Between the top of a robot vacuum's dirt bin and its snap-on lid something has to keep fine dust in and false air out, at up to 5,500 Pa of suction. The bin's opening is 88 × 50 mm with 3 mm corners, the lid, centred on it, measures 97 × 59 mm with 7 mm corners, and the two flat faces are held 1.5 mm apart by light plastic hooks that should not have to hold more than about 20 N. The seal stays on the bin when the lid comes off, and 300,000 are needed a year.

Light hooks rule out solid rubber, which would push too hard for a small squeeze. Soft open-cell foam gives only about 20 kPa when pressed by a third, but at that squeeze it stops dust and still lets air through from edge to edge; its cells close to air only when pressed by well over half. It would not keep false air out at 5,500 Pa. The ring is therefore made of soft closed-cell EPDM sponge. At 2.2 mm thick it is squeezed to 1.5 mm, or 32%, enough to follow a slightly bowed lid, and the sheet is specified to give no more than 28 kPa at that squeeze.

The ring is 2.5 mm wide, with about 710 mm² of face, so it pushes back with at most 28 kPa × 710 mm² = 20 N, which is all that the hooks should hold. Its inner edge stands 0.7 mm back from the opening, so it doesn't hang into the falling dirt, and its outer edge stays 1.3 mm inside the lid. The corners follow the opening at 3.7 and 6.2 mm, which keeps the width constant.

It is cut in one piece from self-adhesive sheet with a steel-rule die. There is no joint to leak, and the adhesive holds it to the bin.

CAD program (build123d, mm):

```python
"""Gasket under the bin's lid, unsqueezed. z 0 is the bin's top face; x and y are the robot's, so the opening's centre lies at (-12, 65)."""

from build123d import *

DRAFT = 0.6
GASKET_T = 2.2  # soft closed-cell EPDM sponge, no more than 28 kPa when squeezed by 32%
HATCH = (-56, 32, 40, 90)


def rect(x0, x1, y0, y1, r=0):
    with BuildSketch(mode=Mode.PRIVATE) as sketch:
        with Locations(((x0 + x1) / 2, (y0 + y1) / 2)):
            RectangleRounded(abs(x1 - x0), abs(y1 - y0), r) if r else Rectangle(abs(x1 - x0), abs(y1 - y0))
    return sketch.face()


def grown(box, by):
    return box[0] - by, box[1] + by, box[2] - by, box[3] + by


def prisms(sketch, start, end, draft=DRAFT, plane=Plane.XY, r=0):
    """The sketch drawn from start to end along the plane's normal, narrowing by the draft; r rounds the edges of its end."""
    solids = []
    for face in [f for part in (sketch if isinstance(sketch, list) else [sketch]) for f in part.faces()]:
        solid = Solid.extrude(face.moved(Pos(0, 0, start)), (0, 0, end - start))
        if draft:
            solid = solid.draft([f for f in solid.faces() if abs(f.normal_at().Z) < 0.5], Plane((0, 0, start), z_dir=(0, 0, end - start)), draft)
        if r:
            solid = solid.fillet(r, solid.edges().group_by(Axis.Z)[-1 if end > start else 0])
        solids.append(solid.moved(plane.location))
    return solids


def pad(sketch, start, end, draft=DRAFT, plane=Plane.XY, r=0):
    add(prisms(sketch, start, end, draft, plane, r))


with BuildPart() as gasket:
    pad(rect(*grown(HATCH, 3.2), 6.2) - rect(*grown(HATCH, 0.7), 3.7), 0, GASKET_T, 0)

result = gasket.part
```
